- Catches water from an ultrasound nose under a microplate, and holds its lens and nose cone.
- Datum: catching floor, on the lens axis; y points back.
- Lens: 17.9 mm collar, underside at z -28, with a 15 x 2 mm O-ring. Its 14.9 mm case enters from above and reaches z -48; a spanner must reach the coax plug below.
- Cone: 19.9 mm spigot down to z -20, with a 17 x 2 mm O-ring; M3 screws at y ±15.
- Slide behind: face at y 28, M4 threads at x ±14, z -7 and -57; 4 mm dowels at x 0, same heights, 5 mm proud.
- M6 hose fittings on the right at z -16: feed at y 0, drain at y -16. Hose bracket screws: M3, 20 mm lower.
- The plate carrier comes down to z 14.
- Water at 0.3 bar; overflow must spare slide and plug.
- 150 a year.

Acetal suits a part that is always wet, and it mills cleanly. The block is 60 x 56 x 76 mm.

- **Tray:** 50 x 48 mm inside and 12 mm deep, so its rim stays 2 mm under the carrier.
- **Overflow:** a notch in the front wall starts 5 mm above the floor. Excess water falls in front, away from the slide.
- **Stepped bore:** 20 mm wide down to z -21, then 18 mm. The lens's O-ring is 19 mm across, so it passes the feed port freely and is squeezed only below it. The shoulder at z -28 carries the lens, and a 15 mm hole lets the case through.
- **Tail:** below z -42 only the rear 18 mm remains, which frees the plug for a spanner. A groove 4 mm wide and 2 mm deep across the underside stops water creeping to the plug.
- **Upper bolts:** their heads sink 14 mm into the front. The holes leave 14 - 2.25 - 10 = 1.75 mm of wall beside the cone's bore.

CAD program (CadQuery, mm):

```python
"""Basin."""

import cadquery as cq

DOWEL_SLIP = 4.02
SADDLE_HOLES = (14, 25)
SADDLE_DOWELS = [(0, -SADDLE_HOLES[1]), (0, SADDLE_HOLES[1])]
BASIN = (60, 56)
BASIN_Z = (-64, 12)
BASIN_BOLT_Z = -32
PORT_Z = -16
DRAIN = (-22, -16)
CONE_SCREWS = 15
TAIL, BARB_THREAD = (10, -42), 12  # the basin is cut back to this y below this z, to let a spanner at the coax plug
LENS_Z = (-28, 13.5)
HOSE_SCREW_Z = 11
DRIP_GROOVE = (-24, 4, 2)
NOTCH_W = 10
NOTCH_Z = 10
SCREW_MOUNT_H = 6
PITCH = {3: 0.5, 4: 0.7, 5: 0.8, 6: 1, 8: 1.25}
CLEAR = {3: 3.4, 4: 4.5, 5: 5.5}


def block(x, y, z):
    size = [b - a for a, b in (x, y, z)]
    return cq.Workplane("XY", origin=(x[0], y[0], z[0])).box(*size, centered=False)


def drill(face, points, d, depth):
    """Cutters for holes that go down from a workplane facing out of the part."""
    return face.pushPoints(points).circle(d / 2).extrude(-depth)


def tap(face, points, m, depth):
    """A blind thread, with its core hole three pitches deeper."""
    return drill(face, points, m, depth).union(drill(face, points, m - PITCH[m], depth + 3 * PITCH[m]))


def counterbore(face, points, m, depth, head):
    return drill(face, points, CLEAR[m], depth).union(drill(face, points, 2 * m, head))


def slab(size, radius, z):
    """A rounded rectangle between two heights."""
    return (
        cq.Workplane("XY", origin=(0, 0, z[0]))
        .rect(*size)
        .extrude(z[1] - z[0])
        .edges("|Z")
        .fillet(radius)
    )


def basin_bolts(row):
    return [(s * SADDLE_HOLES[0], BASIN_BOLT_Z + row * SADDLE_HOLES[1]) for s in (-1, 1)]


BASIN_PORTS = [(y, PORT_Z) for y in (0, DRAIN[1])]  # feed, drain
LENS_BORE, CONE_BORE, BORE_STEP, BORE_LEAD = 9, 10, -21, 0.8  # radii; the step keeps the lens's O-ring off the feed port
BORE = [(0, 0), (CONE_BORE + BORE_LEAD, 0), (CONE_BORE, -BORE_LEAD), (CONE_BORE, BORE_STEP), (LENS_BORE + BORE_LEAD, BORE_STEP),
        (LENS_BORE, BORE_STEP - BORE_LEAD), (LENS_BORE, LENS_Z[0]), (7.5, LENS_Z[0]), (7.5, TAIL[1]), (0, TAIL[1])]
CONE_HOLES = [(0, -CONE_SCREWS), (0, CONE_SCREWS)]
HOSE_SCREWS = [(y, PORT_Z - 3 - SCREW_MOUNT_H - HOSE_SCREW_Z) for y in (0, DRAIN[1])]

w, d = BASIN
floor = cq.Workplane("XY")
front = cq.Workplane("XZ", origin=(0, -d / 2, 0))
tail = cq.Workplane("XZ", origin=(0, TAIL[0], 0))
back = cq.Workplane("ZX", origin=(0, d / 2, 0))  # points are (z, x)
side = cq.Workplane("YZ", origin=(w / 2, 0, 0))

y, wide, deep = DRIP_GROOVE  # keeps an overflow from creeping to the coax plug

result = (
    slab(BASIN, 2, BASIN_Z)
    .cut(slab((w - 10, d - 8), 5.5, (0, BASIN_Z[1])))
    # overflow notch
    .cut(block((-NOTCH_W / 2, NOTCH_W / 2), (-d / 2, 4 - d / 2), (NOTCH_Z, BASIN_Z[1])))
    .cut(drill(front, [(0, NOTCH_Z)], NOTCH_W, 4))
    .cut(block((-w, w), (-d, TAIL[0]), (BASIN_Z[0], TAIL[1])))
    .cut(block((-w, w), (y - wide / 2, y + wide / 2), (TAIL[1], TAIL[1] + deep)))
    .cut(cq.Workplane("XZ").polyline(BORE).close().revolve(360, (0, 0), (0, 1)))
    .cut(drill(back, [(BASIN_BOLT_Z + z, x) for x, z in SADDLE_DOWELS], DOWEL_SLIP, 6))
    .cut(tap(side, HOSE_SCREWS, 3, 8))
    .cut(counterbore(front, basin_bolts(1), 4, d, 14))
    .cut(drill(tail, basin_bolts(-1), CLEAR[4], d))
    .cut(tap(floor, CONE_HOLES, 3, 8))
    .cut(drill(floor, [DRAIN], 4.2, 3 - PORT_Z))
    .cut(drill(side, BASIN_PORTS, 6, BARB_THREAD + 1.5))
    .cut(drill(side, BASIN_PORTS[:1], 5, w / 2))
    .cut(drill(side, BASIN_PORTS[1:], 5, w / 2 - DRAIN[0] + 3))
)
```
